A hand lever locks the tilt of a welding positioner by squeezing a fixed side plate. This is the threaded part on the inside, carried by the moving head. Heights are from the head's outer face, toward the plate.

- Fit a 20 mm H7 hole, 20 mm deep, in the head.
- Take the lever's M12 stud, whose tip reaches 13.5 mm below the face: 14 kN of pull at 20 N m. It must not turn with the stud.
- Carry a bonded brake-lining disc, 40 mm outside, 16.2 mm bore and 3 mm thick, against the plate.
- Pass through the plate, from 6 to 10 mm, in an arc slot 16.5 mm wide and 67 mm from the tilt axis.
- Stop the head at the slot's ends against 300 N m, without harm to the stud's thread.
- Centre an outer washer that has a recess 16.2 mm wide and 2 mm deep.
- Yearly need: 1,000.

Three jobs sit on one axis here, so the part is turned from C45 bar as seat, collar and sleeve, with an M12 thread through its full 30 mm.

The seat is 20.05 mm across and 19 mm long. Pressed into the 20 mm hole, it keeps the nut from turning under the lever's 20 N m. The collar matches the 40 mm lining and is 3 mm thick, which with 3 mm of lining fills the 6 mm gap. The head's face backs it.

The 16 mm sleeve runs through the slot with 0.25 mm on each side, so the stud's thread never touches the plate. A head resting on a slot end presses it with 300 / 0.067 = 4.5 kN, 5 mm from the collar. In the 2 mm wall round the thread that makes about 81 MPa in bending, which C45 takes easily.

The sleeve stands 1 mm proud of the plate. That centres the outer washer, and its 2 mm recess still lets it close on the plate.

The part in FreeCAD (millimetres):

```python
"""Clamp nut."""

import FreeCAD as App
import Part
from FreeCAD import Vector

SIDE_X = 112
SIDE_T = 4
INSIDE = SIDE_X - SIDE_T
STUD_D = 12
TIGHT = 0.05
CHEEK_T = 20
LINING_D, LINING_T = 40, 3  # friction 0.4, and 0.15 outside: the clamp holds 520 N m (dry thread 390) against 300
NUT_D, NUT_L = 20, 19
SLEEVE_D, SLEEVE_OUT = 16, 1  # the nut's sleeve meets the slot's ends and carries both washers
TABLE_X = 22
CASE_FOOT = 60

# pressed into the cheek; its collar backs the lining
gap = INSIDE - TABLE_X - CASE_FOOT - CHEEK_T
sleeve_l = gap + SIDE_T + SLEEVE_OUT
collar = Part.makeCylinder(LINING_D / 2, gap - LINING_T)
sleeve = Part.makeCylinder(SLEEVE_D / 2, sleeve_l)
nut = Part.makeCylinder((NUT_D + TIGHT) / 2, NUT_L, Vector(0, 0, -NUT_L))
p = collar.multiFuse([sleeve, nut]).removeSplitter()

rims = sorted(p.Edges, key=lambda e: e.CenterOfMass.z)
p = p.makeChamfer(0.4, [rims[0], rims[-1]])

hole = Part.makeCylinder(STUD_D / 2, NUT_L + sleeve_l + 2, Vector(0, 0, -NUT_L - 1))
result = p.cut(hole)
Part.show(result)
```
